Sensor and fan cables of a servo motor end in this box on the motor's flat top, 49 mm wide. Positions are from the box's centre, x rearward and y across, with heights from its underside. The motor has four M4 threads at x ±24, y ±18 and a lead hole at (-8, -8); a 1 mm gasket lies between and needs 20% squeeze. On each side of the flat top a groove runs along the motor from y = 33 to 37 mm, 9.5 mm deep, between ribs as high as the top. Inside, a circuit board needs M4 threads at (±9, 19), height 16 mm; a terminal strip needs two M2.5 at (12, -14) and (12, -22), height 10 mm; an earth screw M4 goes at (24, -1), height 12 mm. Glands M20 at x = -11 and M16 at x = 19 enter the -y wall at 27.5 mm. The opposite wall has three M12 spare entries, 20 mm apart, at 31 mm. The lid takes four M4 on a 76 mm square. Box and lid have 70 mm of height; from 34 mm behind the centre the motor rises 2.2 mm above the box's underside. IP54, earthed, painted like the motor, 2,500 a year.

Posts at three heights inside a closed, earthed shell make this a die casting in A380. The foot is 67 mm square, which keeps it just clear of the rise behind. The walls widen to 88.5 mm at the rim, which is 42 mm high: this gives room for wiring and lets the part leave the die.

Four bosses under the foot stand 0.8 mm proud. They stop on the motor when the 1 mm gasket is squeezed by 20%, so the screws pull against a firm stop. Paint covers the bosses and the motor's top, so the earth runs through the screws: their seats in the box, the motor's threads and the earth screw's post must be masked from the paint.

Walls are 3 mm, too thin for gland threads, so the two entry walls are thickened inside. Flat pads outside, machined at 42 mm from the centre, seat the two glands. Fully round pads would lock the casting in the die: above 27.5 mm their sides would close in while they still stood up to 0.7 mm proud of the wall. So from 27.5 mm the sides run on upward, each leaning out by 1.5° for draft, until the wall covers them, 5.2 mm higher. The spare entries are drilled square to the slanted wall, about 9° off level, so the plugs seat flat. Two tabs at the foot reach down into the grooves beside the motor's flat top.

CAD program (build123d, mm):

```python
"""Signal box."""

import functools
import math
from build123d import *

FOOT_W, FOOT_H, BELLY_W, BELLY_H, BOX_W, BOX_H, BOX_R = 67, 6.5, 79.5, 12.5, 88.5, 42, 7
BOX_WALL = 3
TAB_L, TAB_FROM, TAB_TO, TAB_DROP = 37, 33.3, 35.8, 4
PAD_Y, PAD_W, PAD_FROM = -18.5, 10, 23.5  # the small pad on the front wall
ENTRY_Z, ENTRY_FACE, MAIN_ENTRY, SMALL_ENTRY = 27.5, 42, (-11, 20, 28), (19, 16, 23)  # x, thread, seat
PLUG_Z, PLUG_PITCH, PLUG_THREAD = 31, 20, 12
LID_SCREWS = 76
FOOT_GASKET_T = 1
SQUEEZE = 0.2
FOOT_STOP_D = 7
FOOT_SCREWS = (48, 36)
LEAD_HOLE = (-8, -8)
LEAD_HOLE_D = 16
POST_H, EARTH_H, POST_D, BOARD_POSTS, EARTH_POST = 16, 12, 8, [(-9, 19), (9, 19)], (24, -1)
STRIP_PLACE, STRIP_PITCH, STRIP_H = (12, -18), 8, 10
FOOT_STOP_H = FOOT_GASKET_T * (1 - SQUEEZE)
BOX_SLOPE = math.degrees(math.atan2((BOX_W - BELLY_W) / 2, BOX_H - BELLY_H))
TAP_DRILL = {2.5: 2.05, 3: 2.5, 4: 3.3, 5: 4.2, 8: 6.8, 12: 10.5, 16: 14.5, 20: 18.5}
CLEAR = {3: 3.4, 4: 4.5, 5: 5.5, 8: 9}
LID_THREAD = (4, 9.5, 11)
POST_THREAD = (4, 7.6, 9)
STRIP_THREAD = (2.5, 6.5, 7.5)
UP = (Align.CENTER, Align.CENTER, Align.MIN)
DOWN = (Align.CENTER, Align.CENTER, Align.MAX)


def corners_of(length, width):
    return [(-length / 2, -width / 2), (length / 2, -width / 2), (length / 2, width / 2), (-length / 2, width / 2)]


def level(points, z):
    return [(x, y, z) for x, y in points]


def lean(angle, depth):
    return depth * math.tan(math.radians(angle))


LID_HOLES = corners_of(LID_SCREWS, LID_SCREWS)
FOOT_HOLES = corners_of(*FOOT_SCREWS)
POST_TOPS = [*level(BOARD_POSTS, POST_H), (*EARTH_POST, EARTH_H)]
STRIP_HOLES = [(STRIP_PLACE[0], STRIP_PLACE[1] + side * STRIP_PITCH / 2) for side in (-1, 1)]


def outline(*corners):
    """A flat outline through corners (x, y), rounded where they are (x, y, radius)."""
    with BuildSketch() as flat:
        Polygon(*[c[:2] for c in corners], align=None)
        for radius in {c[2] for c in corners if len(c) == 3}:
            spots = [c[:2] for c in corners if c[2:] == (radius,)]
            fillet([v for v in flat.vertices() if any(math.dist(s, (v.X, v.Y)) < 1e-4 for s in spots)], radius)
    return flat.sketch


def section(*corners):
    """Half the section of a round piece, through corners (radius, z)."""
    return Plane.XZ * outline(*corners)


def square(width, radius, z):
    with BuildSketch(Plane.XY.offset(z)) as flat:
        RectangleRounded(width, width, radius)
    return flat.sketch


def post(d, height, draft=2):
    """A drafted boss or core pin that is d across at z = 0 and grows toward z = -height."""
    with BuildPart() as cone:
        Cone(d / 2 + lean(draft, height), d / 2, height, align=DOWN)
    return cone.part


def core_pin(d, depth):
    """The cored lead of a hole that is drilled and tapped afterwards."""
    with BuildPart() as cone:
        Cone(d / 2 - lean(2, depth), d / 2, depth, align=DOWN)
    return cone.part


def blind_thread(size, thread, drilled):
    """The room of a tapped blind hole, from its mouth at z = 0 down to the drill's point."""
    core = TAP_DRILL[size] / 2
    with BuildPart() as hole:
        revolve(section((0, 0), (size / 2, 0), (size / 2, -thread), (core, -thread), (core, -drilled), (0, -drilled - lean(20, core))), Axis.Z)
    return hole.part


def box_body(inset=0):
    """Foot, shoulder and tapered wall of a box; with an inset, what lies so far under its skin."""
    slant = 0.4 * inset
    rows = [(FOOT_W - 0.6, BOX_R - 2, inset), (FOOT_W, BOX_R - 2, FOOT_H + slant), (BELLY_W, BOX_R, BELLY_H + slant), (BOX_W, BOX_R, BOX_H)]
    with BuildPart() as body:
        loft([square(width - 2 * inset, radius - inset, z) for width, radius, z in rows], ruled=True)
        if inset == BOX_WALL:
            fillet(body.faces().sort_by(Axis.Z)[0].edges(), 1)
    return body.part


def entry(x):
    """The seat of a gland in the near wall, with z pointing out."""
    return Location((x, -ENTRY_FACE, ENTRY_Z), (90, 0, 0))


PLUG_SEATS = [Location((k * PLUG_PITCH, BELLY_W / 2 + lean(BOX_SLOPE, PLUG_Z - BELLY_H), PLUG_Z), (-90 - BOX_SLOPE, 0, 0)) for k in (-1, 0, 1)]


@functools.cache
def box_casting():
    """The die casting, before its entries and threads are machined."""
    face, rim = ENTRY_FACE, BOX_W / 2
    with BuildPart() as box:
        add(box_body())
        for side in (-1, 1):  # tabs that stand in the housing's grooves
            with BuildSketch(Plane.XY.offset(BELLY_H - 2)):
                with Locations((0, side * (TAB_FROM + TAB_TO) / 2)):
                    RectangleRounded(TAB_L, TAB_TO - TAB_FROM + 0.7, 0.8)
            extrude(amount=2 - BELLY_H - TAB_DROP, taper=1.5)
        with BuildSketch(Plane.XY.offset(BOX_H - 1.5)):
            with Locations((2.75 - rim, PAD_Y)):
                RectangleRounded(5, PAD_W + 0.6, 1)
        extrude(amount=PAD_FROM - BOX_H + 1.5, taper=1)
        for x, _, seat in (MAIN_ENTRY, SMALL_ENTRY):  # pads under the glands, round below and drafted above, to leave the die
            half, high = seat / 2 - 0.5, 6  # the wall covers the pad from 5.2 above its middle
            spread = half + lean(1.5, high)
            with BuildSketch(Plane(Location((x, -face - 0.7, ENTRY_Z), (91.5, 0, 0)))):
                Circle(half)
                Polygon((-half, 0), (half, 0), (spread, high), (-spread, high), align=None)
            extrude(amount=-4)
        # The room inside, the stops under the foot, then the inner bosses and the cored holes
        add(box_body(BOX_WALL), mode=Mode.SUBTRACT)
        with Locations(*FOOT_HOLES):
            Cone(FOOT_STOP_D / 2 - 0.1, FOOT_STOP_D / 2, FOOT_STOP_H, align=DOWN)
        with BuildPart(mode=Mode.PRIVATE) as bosses:
            with BuildSketch(Plane.XY.offset(BOX_H)):  # thread length for glands and plugs
                with Locations((0, -face), (0, face)):
                    Rectangle(LID_SCREWS, 9)
            extrude(amount=BELLY_H - BOX_H - 4.5, taper=-2)
            with Locations(*level(LID_HOLES, BOX_H)):
                add(post(9, BOX_H - BELLY_H + 4, 1.5))
            for top in POST_TOPS:
                with Locations(top):
                    add(post(POST_D, top[2] - 1, 2.5))
            with BuildSketch(Plane.XY.offset(STRIP_H)):
                with Locations(STRIP_PLACE):
                    SlotOverall(2 * STRIP_PITCH + 4, 5.5, rotation=90)
            extrude(amount=1 - STRIP_H, taper=-3)
            add(box_body(BOX_WALL / 2), mode=Mode.INTERSECT)
        add(bosses.part)
        with Locations(*level(LID_HOLES, BOX_H), *POST_TOPS):
            add(core_pin(TAP_DRILL[4] - 0.2, 8), mode=Mode.SUBTRACT)
        for holes, d in ((FOOT_HOLES, CLEAR[4]), ([LEAD_HOLE], LEAD_HOLE_D)):
            with Locations(*level(holes, -FOOT_STOP_H)):
                Cone(d / 2 - 0.05, d / 2 + 0.2, BOX_WALL + FOOT_STOP_H, align=UP, mode=Mode.SUBTRACT)
    return box.part


def machined_box(entries):
    with BuildPart() as box:
        add(box_casting())
        for x, thread, seat in entries:
            with Locations(entry(x)):
                Cylinder(seat / 2, 5, align=UP, mode=Mode.SUBTRACT)
                Cylinder(thread / 2, 9, align=DOWN, mode=Mode.SUBTRACT)
        for mouths, thread in ((level(LID_HOLES, BOX_H), LID_THREAD), (POST_TOPS, POST_THREAD)):
            with Locations(*mouths):
                add(blind_thread(*thread), mode=Mode.SUBTRACT)
    return box.part


with BuildPart() as box:
    add(machined_box([MAIN_ENTRY, SMALL_ENTRY]))
    with Locations(*PLUG_SEATS):
        Cylinder(PLUG_THREAD / 2, 16, mode=Mode.SUBTRACT)
    with Locations(*level(STRIP_HOLES, STRIP_H)):
        add(blind_thread(*STRIP_THREAD), mode=Mode.SUBTRACT)

result = box.part
```
